When a circuit breaker has closed, its camshaft still turns fast. A cam then drives a hydraulic damper to stop it. We need the lever that lies between the two and keeps side load off the damper's rod.

Places are measured from the camshaft's axis, with the shaft at rest:

- Pivot: a fixed journal 9.95 mm across, 66 mm behind and 29 mm above, with 6.2 mm between its shoulder and its clip.
- Cam: 6 mm thick, in line with that journal, and cut for a round follower 16 mm across whose centre rests 13 mm behind and 34 mm above.
- Damper: vertical, 13 mm behind. Its flat button, 15 mm across, rests 42 mm above and comes down 10.7 mm when the cam lets it.
- Energy: up to 17 J at each closing, taken over those 10.7 mm.
- Indoor use; 3,000 a year.

The cam pushes from below and partly sideways, while the damper's rod should only be pushed along its axis. A lever solves this: its nose swings on a 53 mm radius, almost level with the pivot, so it wanders only 0.3 mm sideways over the stroke. The cam's side force runs along the arm into the pivot.

The mean force is 17 J / 10.7 mm = 1.6 kN. The nose is a 16 mm round, as the cam needs, and touches the button on its other side. The arm tapers from 20 mm at the pivot to 9 mm at the nose. An arm as wide as the nose would bear on the button's edge when the lever tilts by 6°.

The profile is flat, so it is cut from 6 mm plate, as thick as the cam. Cam and button rub on the nose at every closing, hence case-hardened 16MnCr5. The 10 mm bore is ground after hardening and leaves 0.05 mm on the journal.

CAD program (build123d, mm):

```python
"""Brake lever. Lies between the brake cam and its damper, and keeps the side load off the rod.

The piece's origin is on the pivot's axis: x points to the rear, y up, and z along the axis.
BRAKE_PIVOT and BRAKE_NOSE are given in the breaker's side view, where the camshaft's axis is at (52, 98).
"""

import math
from build123d import *

def polar(centre, radius, angle):
    return (centre[0] + radius * math.cos(math.radians(angle)), centre[1] + radius * math.sin(math.radians(angle)))


def heading(a, b):
    return math.degrees(math.atan2(b[1] - a[1], b[0] - a[0]))


SIDES = (-1, 1)
SPIGOT_D = 10
CAM_T = 6
DAMPER_Y = (87.5, 65)
BRAKE_PIVOT = (118, 127)
BRAKE_NOSE = (DAMPER_Y[1], 132)
BRAKE_NOSE_D = 16
CUT = Mode.SUBTRACT
RIGHT = (1, 0, 0)
UP = (0, 0, 1)


def about(centre, height=0):
    """The sketch plane on which centre falls on the piece's origin."""
    return Plane(origin=(-centre[0], -centre[1], height), x_dir=RIGHT, z_dir=UP)


def discs(d, *centres, mode=Mode.ADD):
    with Locations(*centres):
        Circle(d / 2, mode=mode)


def holes(d, *centres):
    discs(d, *centres, mode=CUT)


def limb(a, da, b, db=None, mode=Mode.ADD):
    """Two round ends and their common tangents: a lever's arm, or a slot."""
    db, way = db or da, heading(a, b)
    lean = math.degrees(math.acos((da - db) / 2 / math.dist(a, b)))
    a0, a1, b0, b1 = [polar(c, d / 2, way + s * lean) for c, d in ((a, da), (b, db)) for s in SIDES]
    add(Face(Wire([Edge.make_line(a0, b0), Edge.make_three_point_arc(b0, polar(b, db / 2, way), b1), Edge.make_line(b1, a1),
                   Edge.make_three_point_arc(a1, polar(a, -da / 2, way), a0)])), mode=mode)


with BuildPart() as lever:
    with BuildSketch(about(BRAKE_PIVOT)) as blank:
        limb(BRAKE_PIVOT, 20, BRAKE_NOSE, 9)
        discs(BRAKE_NOSE_D, BRAKE_NOSE)
        fillet(blank.vertices().sort_by_distance(polar(BRAKE_NOSE, BRAKE_NOSE_D / 2, 0))[:2], 2)
        holes(SPIGOT_D, BRAKE_PIVOT)
    extrude(amount=CAM_T)

result = lever.part
```
